A hand flaring tool needs a frame that holds its pressing screw over a tube clamp. Heights are from the clamp's underside, and the screw's axis is the centre.

- The clamp is two bars, together 30 mm wide (30.7 mm at most with a tube in) and 15 mm high.
- Screw: M14 x 1.5, right-handed, thrust 4 kN.
- The pressing head on the screw is 24 mm across. Its top is at 42 mm over the middle tube and must rise at least 20 mm.
- Nuts stand out from one side of the clamp, 22.5 and 24 mm along it from the outer tubes. Their washers are 15 mm across, and their wings spread at 40° from the bolt's axis.
- The frame goes on and off from above with the nuts tight, and must not work loose while the screw is driven.
- Any forging dies must part in one flat plane.
- Damp vans; 5,000 a year.

Feet that go on from above must first miss the bars and then reach under them. The window is 32 mm wide, so the yoke drops over, and a clockwise twist of 40° hooks it. Each foot has an 8 mm ledge under a recess 16 mm high. The recess walls are 30.2 mm apart and set at 40°; they stop the twist, up to 2° early with a tube in, and centre the screw across the bars. Driving a right-hand screw turns the yoke further into its lock.

Beside an outer tube, one foot would strike a nut. Its round relief, 9 mm in radius, opens at 45° for the wings. This weak spot needs a load test.

The window's top is at 64 mm, which gives the head 22 mm of rise. The hub, 21.5 mm across, leaves 3.7 mm of wall round the thread.

The yoke is C45, forged with 5° draft, machined at thread and recesses, quenched and tempered, and satin-chromed.

The model, in FreeCAD:

```python
"""Yoke. Heights are from the underside of its feet, 8 mm below the clamp's underside."""

import FreeCAD as App
import Part
from FreeCAD import Vector
from math import radians, sin, tan

INCH = 25.4
DRAFT = 5  # forgings, from the parting
DRILL_POINT = 118
POINT = 1 / tan(radians(DRILL_POINT / 2))  # a drill's point, as a share of its radius
BAR_W = BAR_H = 15
NEAR_Y = -47
SEATS = [
    (-24.5, 3 / 4 * INCH, 23.2, 0),
    (0, 1 / 2 * INCH, 15.6, 15.6),
    (22, 5 / 8 * INCH, 19, 0),
]
NEAR_SEAT_Y, TOP_COUNTERSINK = SEATS[0][0], SEATS[1][3]
SHIM = 0.7  # with the bars so far apart each seat is round and at tube size; the nuts draw it in from there
TWIST = 40  # it drops over the bars square, and locks when turned clockwise so far
LEDGE = 8
FOOT_OUT, FOOT_T, FOOT_RIM, FOOT_SLOPE = 31, 18, 31, 45
WINDOW_W, WINDOW_TOP, WINDOW_R = 32, 72, 5
LEG_OUT, LEG_OUT_TOP, LEG_T, ARCH_T = 29, 26.5, 10, 20.5
SHOULDER_TOP, SHOULDER_LOW, SHOULDER_R = 90.5, 88.5, 7
HUB_D, HUB_TOP = 21.5, 93.5
ARCH_EDGE_R, HUB_EDGE_R, FOOT_EDGE_R, WINDOW_EDGE_R = 2.5, 1.5, 2, 1.8
HUB_BLEND, FOOT_BLEND, FOOT_CORNER_R = 2, 3, 3
RECESS_X, RECESS_H = BAR_W + 0.1, BAR_H + 1
HUB_MOUTH = 16
FOOT_RELIEF_Y = NEAR_SEAT_Y - NEAR_Y + 1  # its centre lies just beyond the nut's, which spares the foot
FOOT_RELIEF_R, FOOT_RELIEF_DEPTH = 9, FOOT_OUT - BAR_W + 1.5  # clears the washer and the nut's base
FOOT_RELIEF_X = 24  # from here outward it opens at 45 degrees, for the wings
FEED_D, FEED_PITCH = 14, 1.5
FEED_ROOT = 0.25
FEED_START = 18.5
HUB_CORE, HUB_MAJOR, HUB_TURNS = FEED_D - FEED_PITCH, FEED_D + 0.05, 16  # its thread in the yoke, class 6H
BALL_D, BALL_SEAT = 6, 5
ROD_ANGLE = 35
COLLAR_H = 10.5
BORE_D, BORE_DEPTH = 10, 9
CUP_DEPTH = 0.2  # the ball turns in a cup of its own radius, ground into the drill's point
CONE_D = 23.5
CONE_BODY = 12
CONE_Z = LEDGE + BAR_H + (CONE_D - TOP_COUNTERSINK + SHIM) / 2 + CONE_BODY
BORE_APEX = COLLAR_H - BORE_DEPTH - BORE_D / 2 * POINT
CUP_Z = BORE_APEX + (BALL_D / 2 - CUP_DEPTH) / sin(radians(DRILL_POINT / 2))
BALL_Z = CONE_Z + CUP_Z
SCREW_Z = BALL_Z + BALL_D / 2 / sin(radians(45)) - BALL_SEAT / 2
HUB_START = SCREW_Z + FEED_START + FEED_PITCH * (6.5 - (ROD_ANGLE + TWIST) / 360)  # its groove takes the screw's crest


def prism(points, direction):
    """A closed outline, extruded."""
    return Part.Face(Part.makePolygon(points + points[:1])).extrude(direction)


def rounded(points, corners, radius):
    """An outline in the parting y = 0, rounded at these of its corners."""
    vectors = [Vector(x, 0, z) for x, z in points]
    bends = []
    for i, corner in enumerate(vectors):
        if points[i] not in corners:
            bends.append([corner])
            continue
        back = (vectors[i - 1] - corner).normalize()
        ahead = (vectors[(i + 1) % len(vectors)] - corner).normalize()
        inward = (back + ahead).normalize()
        half = back.getAngle(ahead) / 2
        reach = radius / tan(half)
        bends.append([corner + back * reach, corner + inward * (radius / sin(half) - radius), corner + ahead * reach])
    edges = []
    for bend, following in zip(bends, bends[1:] + bends[:1]):
        if len(bend) == 3:
            edges.append(Part.Arc(*bend).toShape())
        edges.append(Part.LineSegment(bend[-1], following[0]).toShape())
    return Part.Wire(edges)


def splined(outline, beyond):
    """An outline whose edges beyond this x are splines."""
    return Part.Wire([e.toNurbs().Edges[0] if e.CenterOfMass.x > beyond else e for e in outline.OrderedEdges])


def drafted(outline, depth, draft=DRAFT, splines_beyond=None):
    """An outline in the parting y = 0, drawn into the die on +y."""
    end = outline.makeOffset2D(-depth * tan(radians(draft)), 2).Wires[0]
    end.translate(Vector(0, depth, 0))
    sections = [outline, end]
    if splines_beyond is not None:
        sections = [splined(section, splines_beyond) for section in sections]
    return Part.makeLoft(sections, True, True)


def off_planes(edge):
    """Whether an edge of a forging's quarter lies in neither plane of symmetry."""
    return edge.CenterOfMass.x > 0.01 and edge.CenterOfMass.y > 0.01


def seams(body, *parts):
    """The edges, off the planes of symmetry, where the faces of these parts meet in the body."""
    own = Part.makeCompound([e for part in parts for e in part.Edges])

    def is_seam(edge):
        if not off_planes(edge):
            return False
        middle = Part.Vertex(edge.valueAt(edge.getParameterByLength(edge.Length / 2)))
        return own.distToShape(middle)[0] > 0.001

    return [e for e in body.Edges if is_seam(e)]


def thread_groove(root, mouth, start, turns):
    """The groove of the feed thread between these radii, a turn at a time from the height start."""
    half = FEED_ROOT / 2 + abs(mouth - root) * tan(radians(30))
    profile = Part.makePolygon(
        [
            Vector(root, 0, -FEED_ROOT / 2),
            Vector(mouth, 0, -half),
            Vector(mouth, 0, half),
            Vector(root, 0, FEED_ROOT / 2),
            Vector(root, 0, -FEED_ROOT / 2),
        ]
    )
    helix = Part.Wire(Part.makeHelix(FEED_PITCH, FEED_PITCH, root))
    turn = helix.makePipeShell([profile], True, True)
    return [turn.translated(Vector(0, 0, start + k * FEED_PITCH)) for k in range(turns)]


def yoke_forging():
    """A quarter, mirrored about the middle and the parting."""
    core, low, deep = WINDOW_W / 2 - 2, FOOT_RIM - 5, HUB_D / 2 + 1  # core: the window before it is opened and rounded
    front = rounded(
        [(-core, low), (LEG_OUT, low), (LEG_OUT_TOP, SHOULDER_LOW), (0, SHOULDER_TOP), (-core, SHOULDER_TOP)],
        [(LEG_OUT_TOP, SHOULDER_LOW)],
        SHOULDER_R,
    )
    # drafts the top of the hub
    height = rounded([(-HUB_D, -HUB_TOP), (HUB_D, -HUB_TOP), (HUB_D, HUB_TOP), (-HUB_D, HUB_TOP)], [], 0)
    hub = Part.makeCylinder(HUB_D / 2, HUB_TOP, Vector(0, 0, low), Vector(0, 0, 1), 90).common(drafted(height, deep))
    hub = hub.makeFillet(HUB_EDGE_R, [e for e in hub.Edges if off_planes(e) and e.CenterOfMass.z > FOOT_RIM])

    rise = FOOT_T / 2 * tan(radians(FOOT_SLOPE))
    block = rounded(
        [(0, 0), (FOOT_OUT, 0), (FOOT_OUT, FOOT_RIM + 1), (FOOT_OUT - FOOT_T / 2, FOOT_RIM + 1 + rise), (0, FOOT_RIM + 1 + rise)],
        [(FOOT_OUT, 0), (FOOT_OUT, FOOT_RIM + 1)],
        FOOT_CORNER_R,
    )
    foot = drafted(block, deep, splines_beyond=FOOT_OUT - FOOT_CORNER_R).common(
        prism(
            [
                Vector(core, 0, -1),
                Vector(core, FOOT_T / 2, -1),
                Vector(core, FOOT_T / 2, FOOT_RIM),
                Vector(core, 0, FOOT_RIM + rise),
            ],
            Vector(FOOT_OUT, 0, 0),
        )
    )
    foot = foot.makeFillet(
        FOOT_EDGE_R,
        [
            e
            for e in foot.Edges
            if off_planes(e)
            and e.CenterOfMass.x > core + 1
            and all(v.Y > 0.01 or v.Z > FOOT_RIM + 5 for v in e.Vertexes)
        ],
    )

    window_corners = [
        (-WINDOW_W / 2, -WINDOW_TOP),
        (WINDOW_W / 2, -WINDOW_TOP),
        (WINDOW_W / 2, WINDOW_TOP),
        (-WINDOW_W / 2, WINDOW_TOP),
    ]
    window = drafted(rounded(window_corners, window_corners, WINDOW_R), deep, -DRAFT)

    # thickest at the hub, thinning toward the outside of the legs
    arch = prism(
        [Vector(0, 0, 0), Vector(FOOT_OUT, 0, 0), Vector(FOOT_OUT, LEG_T / 2 - 0.5, 0), Vector(0, ARCH_T / 2, 0)],
        Vector(0, 0, HUB_TOP),
    ).common(drafted(front, deep))
    arch = arch.makeFillet(
        ARCH_EDGE_R,
        [
            e
            for e in arch.Edges
            if off_planes(e) and e.CenterOfMass.z > FOOT_RIM and all(v.Y > 0.01 for v in e.Vertexes)
        ],
    )
    top = arch.fuse(hub).removeSplitter()
    top = top.makeFillet(HUB_BLEND, [e for e in seams(top, arch, hub) if e.CenterOfMass.z > FOOT_RIM])
    top = top.cut(Part.makeBox(2 * core, 2 * deep, WINDOW_TOP - WINDOW_R, Vector(-core, -deep, 0)))
    yoke = top.fuse(foot).removeSplitter()
    yoke = yoke.makeFillet(FOOT_BLEND, [e for e in seams(yoke, top, foot) if e.CenterOfMass.x > core + 1])
    opened = yoke.cut(window)
    yoke = opened.makeFillet(WINDOW_EDGE_R, seams(opened, yoke, window))
    yoke = yoke.fuse(yoke.mirror(Vector(0, 0, 0), Vector(1, 0, 0)))
    return yoke.fuse(yoke.mirror(Vector(0, 0, 0), Vector(0, 1, 0))).removeSplitter()


def make_yoke():
    bore = Part.makeCylinder(HUB_CORE / 2, HUB_TOP)
    mouth = Part.makeCone(0, HUB_MOUTH / 2, HUB_MOUTH / 2, Vector(0, 0, HUB_TOP - HUB_MOUTH / 2))
    yoke = yoke_forging().cut(bore.fuse(mouth))
    for turn in thread_groove(HUB_MAJOR / 2, HUB_CORE / 2 - 0.05, HUB_START, HUB_TURNS):
        yoke = yoke.cut(turn)

    # the recesses in both feet line up with the bars
    recess = Part.makeBox(2 * RECESS_X, 3 * FOOT_OUT, RECESS_H, Vector(-RECESS_X, -3 * FOOT_OUT / 2, 0))
    relief_at = Vector(-FOOT_OUT, FOOT_RELIEF_Y, BAR_H / 2)
    flare = FOOT_OUT - FOOT_RELIEF_X
    relief = (
        Part.makeCylinder(FOOT_RELIEF_R, FOOT_RELIEF_DEPTH, relief_at, Vector(1, 0, 0))
        .multiFuse(
            [
                # open toward the nut
                Part.makeBox(
                    FOOT_RELIEF_DEPTH, 2 * FOOT_RELIEF_R, 2 * FOOT_RELIEF_R, relief_at - Vector(0, 0, FOOT_RELIEF_R)
                ),
                Part.makeCone(FOOT_RELIEF_R + flare, FOOT_RELIEF_R, flare, relief_at, Vector(1, 0, 0)),
            ]
        )
        .removeSplitter()
    )
    for tool in (recess, relief):
        yoke = yoke.cut(tool.rotated(Vector(0, 0, 0), Vector(0, 0, 1), TWIST).translated(Vector(0, 0, LEDGE)))
    return yoke


result = make_yoke()
Part.show(result)
```
